A satellite antenna stands on top of each fixed rotor spindle of a multirotor. This part carries it and keeps rain off the rotor's hub below.

Heights are from the spindle's top.

- Spindle: 16 mm outside, 13 mm bore. An M3 screw enters through its wall 18 mm below the top.
- Antenna: 66 mm in diameter, 110 g, flat underside with four M3 threads, 6 mm deep, on a 29.5 mm radius. A 6 mm square socket hangs 6 mm down, 6 mm off centre.
- Its 2.5 mm coaxial lead ends in a 3.6 mm plug, which has to pass through this part. One slack turn of 16 mm radius is stored under the antenna.
- The turning hub below is 72 mm across.
- Sun, rain and vibration; 75 a year.

The part is a funnel on a stem, round throughout, so it is turned. Acetal machines cleanly, weighs about half as much as aluminium, and doesn't corrode. It has to be a black, UV-stabilised grade, because natural acetal turns brittle in the sun.

The stem is 12.9 mm in diameter and reaches 25 mm into the spindle's bore, enough to hold the antenna upright. A 4 mm cross hole, 18 mm down, takes a threaded insert for the retaining screw. The stem's 5 mm bore passes the 3.6 mm plug.

Above the spindle the outside widens from 16 to 78 mm, so it overhangs the 72 mm hub by 3 mm all round. That alone wouldn't keep the hub dry: water clings to a plain cone and runs down it to the spindle and the hub. So a groove is turned in the cone from below, between 68 and 76 mm in diameter and up to a height of 33 mm. Water can't climb it, and drips from the lip left outside it, whose lower edge is 76 mm across and so lies 2 mm beyond the hub. Inside, a 49 mm wide chamber has room for the lead's slack turn and the antenna's socket.

Four screws go up through the rim from below. Milled 6.35 mm recesses in the cone give their heads a flat seat 27 mm up. That leaves 8 mm of acetal, so an M3 × 12 engages 4 mm of the antenna's thread.

CAD program (FreeCAD, mm):

```python
"""Antenna cup."""

import math
import FreeCAD as App
import Part
from FreeCAD import Vector

CLEAR = {3: 3.4, 4: 4.5, 5: 5.5}
SPINDLE_END = 16
SPINDLE_BORE = 13
SPINDLE_TO = 135
STEM_SCREW_Z = 117
CUP_D, CUP_NECK, CUP_CONE, CUP_H = 78, 2, 32, 35
CUP_SPIGOT, CUP_BORE, CUP_ROOM, CUP_SCREWS, CUP_SEAT = 25, 5, 49, 29.5, 27
CUP_DRIP = (68, 76, 33)  # drip groove in the cone: inner and outer diameter, and height of its top
UP = Vector(0, 0, 1)
DOWN = Vector(0, 0, -1)
EAST = Vector(1, 0, 0)


def polar(radius, degrees):
    return radius * math.cos(math.radians(degrees)), radius * math.sin(math.radians(degrees))


def circle_of(radius, count, first=0):
    return [polar(radius, first + 360 * k / count) for k in range(count)]


def section(outside, inside):
    """Half section of a turned piece: diameters and heights, both from the bottom up."""
    points = [Vector(d / 2, 0, z) for d, z in outside + inside[::-1]]
    return Part.Face(Part.makePolygon(points + points[:1]))


CUP_OUT = [(SPINDLE_BORE - 1.1, -CUP_SPIGOT), (SPINDLE_BORE - 0.1, 0.5 - CUP_SPIGOT), (SPINDLE_BORE - 0.1, 0), (SPINDLE_END, 0), (SPINDLE_END, CUP_NECK),
           (CUP_D, CUP_CONE), (CUP_D, CUP_H - 0.5), (CUP_D - 1, CUP_H)]
CUP_IN = [(CUP_BORE, -CUP_SPIGOT), (CUP_BORE, 12), (20, 12), (CUP_ROOM, 25), (CUP_ROOM, CUP_H)]
CUP_SPOTS, CUP_SPOT_D = circle_of(CUP_SCREWS, 4, 45), 6.35

cup = section(CUP_OUT, CUP_IN).revolve(Vector(0, 0, 0), UP, 360)
inner, outer, top = CUP_DRIP
groove = section([(outer, CUP_NECK), (outer, top)], [(inner, CUP_NECK), (inner, top)])
cup = cup.cut(groove.revolve(Vector(0, 0, 0), UP, 360))
for x, y in CUP_SPOTS:
    seat = Vector(x, y, CUP_SEAT)
    cup = cup.cut(Part.makeCylinder(CLEAR[3] / 2, CUP_H - CUP_SEAT, seat, UP))
    cup = cup.cut(Part.makeCylinder(CUP_SPOT_D / 2, 15, seat, DOWN))

# for an M3 insert, from the side of the spigot into its bore
cup = cup.cut(Part.makeCylinder(4 / 2, SPINDLE_BORE / 2, Vector(-SPINDLE_BORE / 2, 0, STEM_SCREW_Z - SPINDLE_TO), EAST))

result = cup
Part.show(result)
```
